Pallets 1,200 mm wide roll across a shuttle's deck with their underside 555 mm above the floor, and a rail along one side has to keep them in line. Measuring along the rolling direction from the vehicle's centre, four brackets 20 mm wide stand at −505, −260, 350 and 505 mm. Their front faces are 620 mm from the pallet's centre line and span heights of 521 to 578 mm, each with an M6 thread at 560 mm. Leave the pallet at least 10 mm of play, and catch one that arrives 30 mm off line from either end. The deck ends at −706 and 755 mm. If the vehicle hits its end buffer, the pallet presses on the rail with 9 kN over 1,000 mm. Dry hall; 60 pieces a year.

The widest gap between brackets is 610 mm. With 9 N/mm on it and the ends held, the moment is 9 x 610² / 12 = 0.28 kN m. A flat strip of 5 mm steel, 76 mm high, would see about 880 MPa and fold. So I bend its upper edge away from the pallet into a lip 35 mm deep. If the rail could only bend straight back, that would bring the stress down to about 175 MPa. But an angle pressed square to one leg also bows in height, which makes it about 215 MPa at the lip's edge, still below the 235 MPa yield of S235.

The rail is laser-cut and folded from one sheet. Its guiding face lies 615 mm from the centre line, which leaves 15 mm of play, and runs straight for 1,200 mm. Both ends flare by 20 degrees over 55 mm. They open by 19 mm, so a pallet up to 34 mm off line is led in. The M6 screws are countersunk so that nothing catches the boards. The finish is zinc, since pallets would scrape off paint.

CAD program (CadQuery, mm):

```python
"""The guide rail, laid down: its guiding face is on z = 0 and z grows away from the pallet.
x runs along the rolling direction from the vehicle's centre, y is the height above the floor."""

import math
import cadquery as cq

CLEAR = {3: 3.4, 4: 4.5, 5: 5.5, 6: 6.6, 8: 9, 10: 11, 12: 13.5, 14: 16, 16: 17.5}
SINK = 2.24  # ISO 10642 head, times the thread
BEAM_R = 5
TIE_X = 505
GUIDE_Z = (526, 602)
GUIDE_L = 1200
GUIDE_T = 5
GUIDE_LIP = 35
FLARE_L = 55
FLARE_ANGLE = 20
GUIDE_BOLT_Z = 560
BRACKET_X = (-260, 350)


def flange(start, end, height, t, r, angle=90, relief=1):
    """A flange folded up from the edge start to end of a sheet that lies on z = 0, on the left of that edge."""
    start, end = cq.Vector(start), cq.Vector(end)
    along = (end - start).normalized()
    turn = math.radians(angle)
    knee = (r + t) * math.tan(turn / 2)
    tip = (knee + height * math.cos(turn), height * math.sin(turn))

    def bend(radius, a):
        return (radius * math.sin(a), r + t - radius * math.cos(a))

    plane = cq.Plane(origin=end - along * relief, xDir=along.cross(cq.Vector(0, 0, 1)), normal=along * -1)
    return (
        cq.Workplane(plane)
        .moveTo(-t, 0)
        .lineTo(0, 0)
        .threePointArc(bend(r + t, turn / 2), bend(r + t, turn))
        .lineTo(*tip)
        .lineTo(tip[0] - t * math.sin(turn), tip[1] + t * math.cos(turn))
        .lineTo(*bend(r, turn))
        .threePointArc(bend(r, turn / 2), (0, t))
        .lineTo(-t, t)
        .close()
        .extrude((end - start).Length - 2 * relief)
    )


GUIDE_BOLTS = (-TIE_X, *BRACKET_X, TIE_X)

x, low, top = GUIDE_L / 2, GUIDE_Z[0], GUIDE_Z[1] - GUIDE_T - BEAM_R
guide = (
    cq.Workplane("XY")
    .moveTo(0, (low + top) / 2)
    .rect(GUIDE_L, top - low)
    .extrude(GUIDE_T)
    .union(flange((x, top), (-x, top), GUIDE_LIP, GUIDE_T, BEAM_R, relief=GUIDE_T))
    .union(flange((x, low), (x, top - GUIDE_T), FLARE_L, GUIDE_T, BEAM_R, FLARE_ANGLE, 0))
    .union(flange((-x, top - GUIDE_T), (-x, low), FLARE_L, GUIDE_T, BEAM_R, FLARE_ANGLE, 0))
)

# countersunk from the guiding face; y points down on this plane
guide = (
    guide.copyWorkplane(cq.Workplane(cq.Plane(origin=(0, 0, 0), xDir=(1, 0, 0), normal=(0, 0, -1))))
    .pushPoints([(k, -GUIDE_BOLT_Z) for k in GUIDE_BOLTS])
    .cskHole(CLEAR[6], SINK * 6, 90)
)

result = guide
```
